A model glider has an open cockpit, through which the owner reaches the plugs. This part is the transparent bubble over it. Stations run aft from the nose and heights up from the belly.

- It continues the fuselage surface. The centreline height is 99 mm at station 146, 126 at 190, 137 at 220 and 142 at 255.
- It is widest, about 90 mm, near station 190 at the sill, 88 mm high. From there the sides lean inward.
- It is fixed for good to a foam tray. The tray's floor edge is 3.2 mm high from the sill up.
- The tray's end walls are 3 to 4 mm thick. They slope from (station 152, height 88) to (140, 112), and from (216, 88) to (264, 156). The tray's edge can be set back to suit the canopy's wall.
- Air pressure reaches 380 Pa at 25 m/s. Use is outdoors, at 0 to 40 °C.
- 10,000 a year.

The part must be clear, light and curved both ways, and it carries almost nothing. Clear PVC sheet, vacuum formed, does that with one simple tool.

The finished wall is 0.3 mm. The double curvature stiffens it against 380 Pa, so it needs no ribs. Its outside follows the fuselage surface exactly, and the tray steps in by the thickness of the wall and the glue.

All of it lies above the sill, where the sides lean inward, so it lifts straight off the tool. It is open below and at both ends. The ends are trimmed along the tray's two slopes, because the tray's walls already close them. The lower edge stops at the sill and overlaps the full 3.2 mm of the tray's floor edge. That overlap and the two end walls give a continuous band for glue, with no flange showing outside.

CAD program (CadQuery, mm):

```python
"""Canopy."""

import math
import cadquery as cq

FIT = 0.1  # glue line
DRAFT = 2  # degrees, on the foam
SHEET = 0.3  # wall of the formed PVC
KEEL = SHEET + FIT / 2  # the fuselage's lowest keel height
HULL = [
    (0, 17, 44, 47, 50, 15),
    (3, 23, 40, 48, 54, 19),
    (12, 29, 35, 51, 59, 23),
    (30, 36, 26, 55, 67, 28),
    (60, 43, 15, 61, 78, 33),
    (100, 47, 6, 69, 89, 37),
    (146, 49, 1, 78, 99, 39),
    (165, 49, KEEL, 81, 112, 37),
    (190, 49, KEEL, 85, 126, 35),
    (220, 48, 1, 88, 137, 33),
    (255, 47, 3, 89, 142, 30),
    (300, 45, 6, 88, 145, 26),
    (350, 41, 10, 85, 148, 24),
    (400, 37, 15, 81, 152, 23),
    (450, 34, 20, 77, 150, 22),
    (470, 33, 22, 74, 132, 19),
    (481, 32, 23, 72, 104, 19),
    (494, 31, 24, 70, 87, 22),
    (520, 30, 27, 68, 83, 24),
    (600, 26, 34, 70, 84, 21),
    (700, 21, 43, 74, 86, 18),
    (775, 17, 50, 78, 89, 16),
    (815, 14, 53, 79, 89, 13),
    (856, 12, 56, 79, 88, 11),
]
SILL_Z = 88
HATCH = [(140.3, 112), (152.3, SILL_Z), (215.8, SILL_Z), (263.8, 156)]


def faired(rows, count):
    """Rows at even steps, on curves that pass through the given ones and never overshoot them."""
    pairs = list(zip(rows, rows[1:]))
    steps = [math.hypot(b[0] - a[0], max(abs(v - u) for u, v in zip(a[1:], b[1:]))) for a, b in pairs]
    rates = [[(v - u) / h for u, v in zip(a, b)] for (a, b), h in zip(pairs, steps)]
    slopes = [rates[0], *([2 * p * q / (p + q) if p * q > 0 else 0 for p, q in zip(a, b)] for a, b in zip(rates, rates[1:])), rates[-1]]
    out = []
    for i in range(count):
        s, k = i * sum(steps) / (count - 1), 0
        while k < len(steps) - 1 and s > steps[k]:
            s, k = s - steps[k], k + 1
        t, h = s / steps[k], steps[k]
        out.append([(1 + 2 * t) * (1 - t) ** 2 * a + t * (1 - t) ** 2 * h * p + t * t * (3 - 2 * t) * b + t * t * (t - 1) * h * q
                    for a, b, p, q in zip(rows[k], rows[k + 1], slopes[k], slopes[k + 1])])
    return out


def closed(curve):
    return cq.Wire.assembleEdges([curve, cq.Edge.makeLine(curve.endPoint(), curve.startPoint())])


def bspline(poles):
    """The clamped cubic B-spline of nine poles, with knots at 0 to 6."""
    p = [cq.Vector(*pole) for pole in poles]
    points = [
        p[0],
        p[1] * (1 / 4) + p[2] * (7 / 12) + p[3] * (1 / 6),
        *(p[i - 1] * (1 / 6) + p[i] * (2 / 3) + p[i + 1] * (1 / 6) for i in (3, 4, 5)),
        p[5] * (1 / 6) + p[6] * (7 / 12) + p[7] * (1 / 4),
        p[8],
    ]
    tangents = [(p[1] - p[0]) * 3, (p[8] - p[7]) * 3]
    return cq.Edge.makeSpline(points, tangents=tangents, parameters=[float(u) for u in range(7)], scale=False)


def frame(row, grow=0.0):
    """The port half of a fuselage frame, grown all round; keel and top keep their draft at the seam."""
    y, w, keel, shoulder, top, crown = row
    w, keel, top, crown, lean = w + grow, keel - grow, top + grow, crown + grow, math.tan(math.radians(DRAFT))
    low, high = shoulder - keel, top - shoulder
    poles = [(0, keel), (0.45 * w, keel + 0.45 * w * lean), (0.92 * w, keel + 0.21 * low), (1.02 * w, keel + 0.65 * low), (0.98 * w, shoulder),
             (crown + 0.25 * (w - crown), shoulder + 0.4 * high), (0.95 * crown, shoulder + 0.85 * high), (0.5 * crown, top - 0.5 * crown * lean), (0, top)]
    return closed(bspline([(x, y, z) for x, z in poles]))


def hull(grow=0.0):
    """The port half of pod, spine and boom."""
    return cq.Workplane(obj=cq.Solid.makeLoft([frame(row, grow) for row in faired(HULL, 64)]))


opening = (
    cq.Workplane("YZ", origin=(-60, 0, 0))
    .polyline([*HATCH, (HATCH[0][0], HATCH[3][1])])
    .close()
    .extrude(120)
)

result = hull().intersect(opening).cut(hull(-SHEET)).mirror("YZ", union=True)
```
